An installer sets a motor starter with a small screwdriver, through holes in a plastic panel. Each hole needs a part that turns a potentiometer on the board behind and shows its setting.

Depths are from the panel's front face:
- panel 2.2 mm thick, round holes of 10.5 mm, 16 mm apart;
- potentiometer shaft 6 mm across, 4.5 mm over its flat, the flat 7 mm long, its end 5.4 mm deep;
- potentiometer body 13.6 mm deep;
- friction torque 10 mN·m over a 270° turn, with the flat facing down at mid-turn;
- seven marks round each hole, 45° apart, the middle one straight above it.

The part may not stand proud of the panel, must not fall out or come off its shaft once the panel is on, and must go on by hand without glue. The setting has to be readable against marks round the hole.

Since the panel goes on last, it can keep the dial in place. A 12 mm flange sits 0.6 mm behind the panel and cannot pass the 10.5 mm hole. It can lift 0.6 mm, but still grips the shaft over more than 5 mm. This allows a loose fit that slips on by hand: the bore is 6.2 mm, and 4.7 mm over the flat, with a small lead-in at its mouth. The flat carries the turning torque.

The dial is 9.5 mm across at the flange, which leaves 0.5 mm round it in the hole, and its top ends 0.8 mm below the panel's face. At only 0.2 mm below, it would stand 0.4 mm proud when lifted. Now it stays 0.2 mm below even then, and 0.8 mm of plastic is left under the arrow. An arrow is sunk 1.2 mm into the top. Its 1.2 mm wide stem takes the screwdriver, and its head, opposite the flat, points to the marks.

I mould it in PC-ABS, parted at the flange. The body tapers 1.5° both ways from there, so the mould simply opens and shuts.

CAD program (build123d, mm):

```python
"""Dial, at mid-turn with Y up. Z runs toward the installer from the dial's rear end, 11.9 mm behind the panel's front face.

DECK is the panel's front face and CONTROL_Z the back of the potentiometers' board, both counted from the cabinet's plate.
"""

from math import radians, tan
from build123d import *

DRAFT = 0.5
PLAY = 0.2
DECK = 145
DIAL_D = 9.5
BOARD_T = 1.6
CONTROL_Z = 123
CONTROL_TOP = CONTROL_Z + BOARD_T
SHAFT_D = 6
SHAFT_FLAT = 1.5
SHAFT_TOP = 15
DIAL_GRIP = 6.5
DIAL_FLANGE = (7.9, 9.1)
DIAL_LIFT = 0.6  # from the flange to the panel's back
CUT = Mode.SUBTRACT


def span(size, middle=0):
    return middle - size / 2, middle + size / 2


def pad(x, y, z, r=0, draft=DRAFT, on=Plane.XY, mode=Mode.ADD):
    """A rectangle drawn at z[0] and extruded to z[1], narrowing by the draft."""
    with BuildPart(mode=Mode.PRIVATE) as feature:
        with BuildSketch() as sketch:
            Rectangle(x[1] - x[0], y[1] - y[0])
            if r:
                fillet(sketch.vertices(), r)
        extrude(amount=abs(z[1] - z[0]), taper=draft)
    add(on.location * Location((sum(x) / 2, sum(y) / 2, z[0]), (180 * (z[1] < z[0]), 0, 0)) * feature.part, mode=mode)


def block(x, y, z, r=0, on=Plane.XY, mode=Mode.ADD):
    pad(x, y, z, r, 0, on, mode)


def peg(d, z, draft=0, on=Plane.XY, mode=Mode.ADD):
    """A circle drawn at z[0] and extruded to z[1], narrowing by the draft."""
    height = abs(z[1] - z[0])
    solid = Solid.make_cone(d / 2, d / 2 - height * tan(radians(draft)), height) if draft else Solid.make_cylinder(d / 2, height)
    add(on.location * Location((0, 0, z[0]), (180 * (z[1] < z[0]), 0, 0)) * solid, mode=mode)


def prism(corners, on, limits, mode=Mode.ADD):
    """An outline of corners (u, v) or (u, v, radius), extruded between two offsets of a plane."""
    with BuildPart(mode=Mode.PRIVATE) as feature:
        with BuildSketch(on.offset(limits[0])) as sketch:
            Polygon(*[c[:2] for c in corners], align=None)
            for u, v, radius in (c for c in corners if len(c) == 3):
                fillet(sketch.vertices().sort_by_distance((u, v))[0], radius)
        extrude(amount=limits[1] - limits[0], dir=on.z_dir)
    add(feature.part, mode=mode)


def flatted(d, z, mode=Mode.ADD):
    """A round of diameter d with a flat, d - 1.5 mm over it, like the potentiometer's shaft end."""
    with BuildPart(mode=Mode.PRIVATE) as shaft:
        peg(d, z)
        block(span(d), (-d, (SHAFT_D - d) / 2 - SHAFT_FLAT), z, mode=CUT)
    add(shaft.part, mode=mode)


top = DECK - PLAY - DIAL_LIFT - (CONTROL_TOP + SHAFT_TOP - DIAL_GRIP)  # below the panel's face even when lifted
with BuildPart() as dial:
    peg(DIAL_D + 2.5, DIAL_FLANGE)  # keeps the dial behind the panel
    for z in zip(DIAL_FLANGE, (0, top)):
        peg(DIAL_D, z, 1.5)
    fillet(dial.edges().sort_by(Axis.Z)[-1], 0.5)
    flatted(SHAFT_D + PLAY, (0, DIAL_GRIP), CUT)
    peg(3, (DIAL_GRIP, DIAL_FLANGE[1]), DRAFT, mode=CUT)
    peg(SHAFT_D + 0.8, (0, 0.4), 45, mode=CUT)
    prism([(-0.6, -3), (0.6, -3), (0.6, 1.5), (1.5, 1.5), (0, 3.8), (-1.5, 1.5), (-0.6, 1.5)], Plane.XY, (top - 1.2, top), CUT)  # arrow slot for a screwdriver

result = dial.part
```
